This post stands at the front left corner of a welded cabinet frame and carries the hinge of a 45 N door, whose weight hangs 170 mm to the right of the hinge. Heights count from its lower end, which rests on a base of 30 mm square tube: a side rail of that tube meets it from behind and a cross rail from the right, both with their tops at 530 mm; panel ledges join its right and rear faces, and a deck angle, 25 mm high, its right face from 15 mm behind the front, with its top at 175 mm. Two hinge blocks plug into the front, on the centre line, by 12 mm shanks 20 mm long at 161 and 503 mm, which must be in line in the finished frame; a solid steel insert, 25 mm square and 30 long, lies behind each, against the front and right walls, and takes an M6 screw from the left, 12 mm behind the front; 100 posts a year.

Two hinge shanks have to end up in line in a frame that welding distorts. The post is therefore sawn from 30 × 30 × 2 mm tube in mild steel S235, and its two 12 mm bores are reamed through one jig only after the frame is welded.

The tube is 530 mm long. Its lower end is square, to stand on the base; its top is cut at 45° to meet the side rail, so that no open end is left there. The door's moment is 45 × 0.17 = 7.7 N·m. Even if one section took all of it, at a hinge where the holes leave about 1,500 mm³, the stress would be 5 MPa.

The inserts sit inside the tube, the lower one out of a welding torch's reach. A 10 mm hole in the right wall, 9 mm below each bore, lets each be plug welded where it touches the tube. The deck angle covers part of the lower hole, so that weld is made and ground flush before the angle goes on. In the left wall, 7 mm holes let the M6 screws pass freely to the inserts. The rear wall has a 3.3 mm breather hole.

The part in build123d (millimetres):

```python
"""Hinge post."""

from functools import cache
from build123d import *

UP = (0, 0, 1)
FRONT = (0, -1, 0)
BACK = (0, 1, 0)
LEFT = (-1, 0, 0)
RIGHT = (1, 0, 0)
CENTRE = [(0, 0)]
BOTH = (-1, 1)
WIDTH = 600
HEIGHT = 560
FOOT_H = 20
TUBE, TUBE_R = 30, 2
TUBE_WALL, BREATHER = 2, 3.3
SILL_Z = FOOT_H + TUBE
POST_L = HEIGHT - TUBE
POST_Z = SILL_Z + POST_L / 2
CHAMBER_Z = 382
BLOCK_Z, BLOCK_H = 163, 16
SHANK_D = 12
SHANK_Z = BLOCK_Z + BLOCK_H / 2
LOCK_Y = 12
LOCK_HOLE = 7
PLUG_WELD = 10
PLUG_WELD_Z = -9


def facing(point, way=UP, across=None):
    """A plane through point that looks along way; on upright planes y points up."""
    return Plane(point, across or {BACK: LEFT, RIGHT: BACK, LEFT: FRONT}.get(way, RIGHT), way)


def level(z):
    return Plane.XY.offset(z)


def discs(d, places=CENTRE):
    with BuildSketch() as sketch:
        with Locations(*places):
            Circle(d / 2)
    return sketch.sketch


def outline(points):
    with BuildSketch() as sketch:
        Polygon(*points, align=None)
    return sketch.sketch


def pierce(sketch, plane=Plane.XY):
    """Cuts the sketch right through the piece that is being built."""
    extrude(plane * sketch, WIDTH, both=True, mode=Mode.SUBTRACT)


def sink(sketch, plane, depth):
    """Cuts the sketch from the plane down into the piece that is being built."""
    extrude(plane * sketch, -depth, mode=Mode.SUBTRACT)


POST_BORES = [CHAMBER_Z - POST_Z + SHANK_Z * s for s in BOTH]


def tube(length, mitres=()):
    """Square tube along x; +y is the inside of the frame, and the ends named in mitres are cut at 45 degrees."""
    with BuildPart() as part:
        with BuildSketch(Plane.YZ):
            RectangleRounded(TUBE, TUBE, TUBE_R)
            Rectangle(TUBE - 2 * TUBE_WALL, TUBE - 2 * TUBE_WALL, mode=Mode.SUBTRACT)
        extrude(amount=length / 2, both=True)
        for end in mitres:
            pierce(outline([(end * (length / 2 + 1), -TUBE / 2 - 1), (end * (length / 2 + 1), TUBE / 2 + 1), (end * (length / 2 - TUBE - 1), TUBE / 2 + 1)]))
        sink(discs(BREATHER), facing((0, TUBE / 2, 0), BACK), TUBE_WALL)
    return part.part


@cache
def make_post():
    return tube(POST_L, (1,))


@cache
def make_hinge_post():
    """+x is up, and x = 0 lies 265 mm above the lower end; -y is the cabinet's front, and +z its left side."""
    with BuildPart() as part:
        add(make_post())
        sink(discs(SHANK_D, [(x, 0) for x in POST_BORES]), Plane.XZ.offset(TUBE / 2), TUBE_WALL)
        sink(discs(LOCK_HOLE, [(x, LOCK_Y - TUBE / 2) for x in POST_BORES]), level(TUBE / 2), TUBE_WALL)
        sink(discs(PLUG_WELD, [(x + PLUG_WELD_Z, 0) for x in POST_BORES]), Plane.XY, TUBE / 2)
    return part.part


result = make_hinge_post()
```
